Design the front housing of a small servo motor; 50,000 a year. All stations run rearward from the mounting face.

The customer's plate takes a 60 mm square face, a 50 h7 pilot 3 mm high and four 4.5 mm holes on a 70 mm circle. Inside, a 32 x 9 mm bearing lies from 3 to 12 mm and passes on 372 N radial and 98 N thrust either way. A 1.2 mm retaining plate clamps its rear face, with three M3 x 6 screws on a 41 mm circle. A 17 mm snap ring turns with the shaft from 2 to 3 mm. Leave a 27 mm seat at the front for an optional shaft seal.

The frame starts at 7.5 mm with a 54 mm bore. Four M3 x 10 screws, heads 5.5 x 3 mm, enter it from the front on a 31 mm radius, at 31.5° from the flats' centrelines, and may not stand above the mounting face. The winding begins at 15.5 mm.

Ears, bosses and a pocket on one disc suit die casting in A380. I leave 0.5 mm on the fitting faces and turn the pilot, bearing seat and spigot.

The bearing seat is 8.8 mm deep for a 9 mm bearing, so the outer ring stands 0.2 mm proud and the plate clamps the ring, not the casting. The shoulder is relieved inside 28 mm, which keeps it off the inner ring. The 18 mm throat clears the snap ring by 0.5 mm all round.

A cored pocket between the bearing hub and the spigot avoids a thick lump of metal; the hub wall is 2.7 mm. Three bosses in that pocket take the plate's screws.

Notches open to the sides sink the frame screws. Their seats are 3.6 mm deep, so the 3 mm heads end 0.6 mm below the mounting face, with 3.9 mm of metal under them. The ears are 6.5 mm thick.

The part in build123d (millimetres):

```python
"""Front flange."""

from functools import cache
from math import cos, radians, sin, tan
from build123d import *

SQUARE = 60
HALF = SQUARE / 2
FLAT_HALF, RELIEF_R, EDGE_R = 19.5, 4.5, 1.2
FRAME_AT = 7.5
TIE_RADIUS, TIE_ANGLE = 31, 31.5
TIE_X, TIE_Y = TIE_RADIUS * cos(radians(TIE_ANGLE)), TIE_RADIUS * sin(radians(TIE_ANGLE))
TIES = range(0, 360, 90)
M3, M3_CLEAR, M3_CORE = 3, 3.4, 2.5
STOCK = 0.5  # left on the castings for turning
CAST_DRAFT, CORE_DRAFT, CAST_R = 1.5, 3, 1
CHAMFER = 0.4
PLAY = 0.03  # of the turned spigots
EAR_T, EAR_R = 6.5, 3.5
MOUNT_PCD, MOUNT_D = 70, 4.5
PILOT_D, PILOT_H = 50, 3
SEAL_D, SEAL_FLOOR, SEAL_LEAD, SEAL_STEP, THROAT_D = 27, 1.4, 0.7, 0.5, 18
NOTCH_W, NOTCH_DEPTH = 6.4, 3.6
FRONT_SPIGOT_D, FRONT_SPIGOT_H = 54, 2
FRONT_HUB_D, POCKET_D, POCKET_FLOOR = 37.4, 49.2, 2
RING_RELIEF_D, RING_RELIEF = 28, 0.4  # the shoulder bears on the outer ring only
FRONT_BEARING, FRONT_BEARING_AT = (15, 32, 9), 3  # 6002, located
RETAINER_AT = FRONT_BEARING_AT + FRONT_BEARING[2]
HUB_FACE = RETAINER_AT - 0.2  # the narrowest ring of ISO 492 still stands proud, so the retainer clamps it
RETAINER_D = 48.4
RETAINER_PCD = 41
RETAINER_SCREWS, RETAINER_BOSS_D = (60, 180, 300), 6.4
RETAINER_TAP, RETAINER_DRILL = 6, 7.2


def polar(radius, angle):
    return radius * cos(radians(angle)), radius * sin(radians(angle))


def level(z):
    return Plane.XY.offset(z)


def tie_places(side=1):
    """The four tie screws, which hold the flange to the frame; side -1 would mirror their places."""
    return [Rot(0, 0, turn) * Pos(TIE_X, side * TIE_Y) for turn in TIES]


def housing_section(half=HALF, flat=FLAT_HALF):
    """A square with its corners relieved for the fixing screws."""
    with BuildSketch() as section:
        Rectangle(2 * half, 2 * flat)
        Rectangle(2 * flat, 2 * half)
        fillet(section.vertices().filter_by(lambda v: max(abs(v.X), abs(v.Y)) > half - 0.01), EDGE_R)
        fillet(section.vertices().filter_by(lambda v: max(abs(v.X), abs(v.Y)) < flat + 0.01), RELIEF_R)
    return section.sketch


def housing_block(height, angle, half=HALF, flat=FLAT_HALF):
    """That section with draft, largest at z = 0."""
    with BuildPart() as block:
        extrude(housing_section(half, flat), height)
        draft(block.faces().filter_by(Plane.XY, reverse=True), Plane.XY, angle)
    return block.part


def half_section(points):
    """A turned outline of (radius, z) points; a third number rounds that corner."""
    with BuildSketch(Plane.XZ) as section:
        Polygon(*[p[:2] for p in points], align=None)
        for r, z, radius in (p for p in points if len(p) == 3):
            fillet(section.vertices().sort_by_distance((r, z, 0))[0], radius)
    return section.sketch


@cache
def blind_hole(d, depth, thread=None, thread_depth=0):
    """Going down from z = 0, with the drill's 118 degree point."""
    mouth = [(thread / 2, 0), (thread / 2, -thread_depth), (d / 2, -thread_depth)] if thread else [(d / 2, 0)]
    with BuildPart() as hole:
        revolve(half_section([(0, 0), *mouth, (d / 2, -depth), (0, -depth - 0.3 * d)]))
    return hole.part


def taper(height, angle):
    return height * tan(radians(angle))


FLANGE_FACE = [(PILOT_D / 2 - CHAMFER, -PILOT_H), (PILOT_D / 2, CHAMFER - PILOT_H), (PILOT_D / 2, 0), (0.72 * SQUARE, 0)]
FLANGE_RECESS = [(SEAL_D / 2 + SEAL_LEAD, -PILOT_H), (SEAL_D / 2, SEAL_LEAD - PILOT_H), (SEAL_D / 2, SEAL_FLOOR - SEAL_STEP),
                 (SEAL_D / 2 - SEAL_STEP, SEAL_FLOOR - SEAL_STEP), (SEAL_D / 2 - SEAL_STEP, SEAL_FLOOR), (THROAT_D / 2, SEAL_FLOOR)]
FLANGE_SEAT = [(FRONT_BEARING[1] / 2 + CHAMFER, HUB_FACE), (FRONT_BEARING[1] / 2, HUB_FACE - CHAMFER),
               (FRONT_BEARING[1] / 2, FRONT_BEARING_AT), (RING_RELIEF_D / 2, FRONT_BEARING_AT),
               (RING_RELIEF_D / 2, FRONT_BEARING_AT - RING_RELIEF), (THROAT_D / 2, FRONT_BEARING_AT - RING_RELIEF)]
FLANGE_SPIGOT = [(RETAINER_D / 2, HUB_FACE), (RETAINER_D / 2, FRAME_AT + FRONT_SPIGOT_H),
                 ((FRONT_SPIGOT_D - PLAY) / 2 - CHAMFER, FRAME_AT + FRONT_SPIGOT_H),
                 ((FRONT_SPIGOT_D - PLAY) / 2, FRAME_AT + FRONT_SPIGOT_H - CHAMFER),
                 ((FRONT_SPIGOT_D - PLAY) / 2, FRAME_AT), (0.72 * SQUARE, FRAME_AT)]


@cache
def front_flange_casting():
    """As it leaves the die, which parts behind the ears."""
    rim_top, hub_top, pilot_top = FRAME_AT + FRONT_SPIGOT_H + STOCK, HUB_FACE + STOCK, -PILOT_H - STOCK
    spigot_r, seat_r, throat_r = FRONT_SPIGOT_D / 2 + STOCK, FRONT_BEARING[1] / 2 - STOCK, THROAT_D / 2 - STOCK
    with BuildPart() as casting:
        with BuildSketch(level(EAR_T)):
            RectangleRounded(SQUARE, SQUARE, EAR_R)
        extrude(amount=-EAR_T - STOCK, taper=CAST_DRAFT)
        with Locations((0, 0, EAR_T)):
            add(housing_block(FRAME_AT + STOCK - EAR_T, CAST_DRAFT))
        Cylinder(PILOT_D / 2 - 0.1, 3 * FRAME_AT, mode=Mode.SUBTRACT)
        # pilot, seal recess, bearing hub, cored pocket and spigot
        revolve(half_section([
            (spigot_r, -STOCK), (PILOT_D / 2 + STOCK + 0.1, -STOCK, CAST_R), (PILOT_D / 2 + STOCK - 0.1, pilot_top),
            (SEAL_D / 2 - STOCK + 0.2, pilot_top), (SEAL_D / 2 - STOCK - 0.1, SEAL_FLOOR - STOCK, CAST_R),
            (throat_r, SEAL_FLOOR - STOCK), (throat_r + 0.2, FRONT_BEARING_AT + 0.3),
            (seat_r - 0.3, FRONT_BEARING_AT + 0.3, CAST_R), (seat_r + 0.2, hub_top), (FRONT_HUB_D / 2, hub_top),
            (FRONT_HUB_D / 2 + taper(hub_top - POCKET_FLOOR, CORE_DRAFT), POCKET_FLOOR, CAST_R),
            (POCKET_D / 2 - taper(rim_top - POCKET_FLOOR, CORE_DRAFT), POCKET_FLOOR, CAST_R), (POCKET_D / 2, rim_top),
            (spigot_r - 0.1, rim_top), (spigot_r, FRAME_AT + STOCK)]))
        # bosses for the bearing retainer, tied to the spigot
        for angle in RETAINER_SCREWS:
            with BuildSketch(level(hub_top)):
                with Locations(polar(RETAINER_PCD / 2, angle)):
                    Circle(RETAINER_BOSS_D / 2)
            extrude(amount=POCKET_FLOOR - 1 - hub_top, taper=-CORE_DRAFT)
            with BuildSketch(level(rim_top)):
                with Locations(polar(POCKET_D / 2 - 1, angle)):
                    Rectangle(4, RETAINER_BOSS_D - 1, rotation=angle)
            extrude(amount=POCKET_FLOOR - 1 - rim_top, taper=-CORE_DRAFT)
        # notches that sink the tie screws' heads
        with BuildSketch(level(NOTCH_DEPTH)):
            with Locations(tie_places()):
                SlotCenterPoint((5, 0), (0, 0), NOTCH_W)
        extrude(amount=-NOTCH_DEPTH - 2 * STOCK, taper=-CORE_DRAFT, mode=Mode.SUBTRACT)
    return casting.part


with BuildPart() as flange:
    add(front_flange_casting())
    outline = FLANGE_FACE[::-1] + FLANGE_RECESS + FLANGE_SEAT[::-1] + FLANGE_SPIGOT
    revolve(half_section(outline), mode=Mode.INTERSECT)
    with PolarLocations(MOUNT_PCD / 2, 4, 45):
        Hole(MOUNT_D / 2)
    with Locations(tie_places()):
        Hole(M3_CLEAR / 2)
    with Locations([(*polar(RETAINER_PCD / 2, angle), HUB_FACE) for angle in RETAINER_SCREWS]):
        add(blind_hole(M3_CORE, RETAINER_DRILL, M3, RETAINER_TAP), mode=Mode.SUBTRACT)

result = flange.part
```
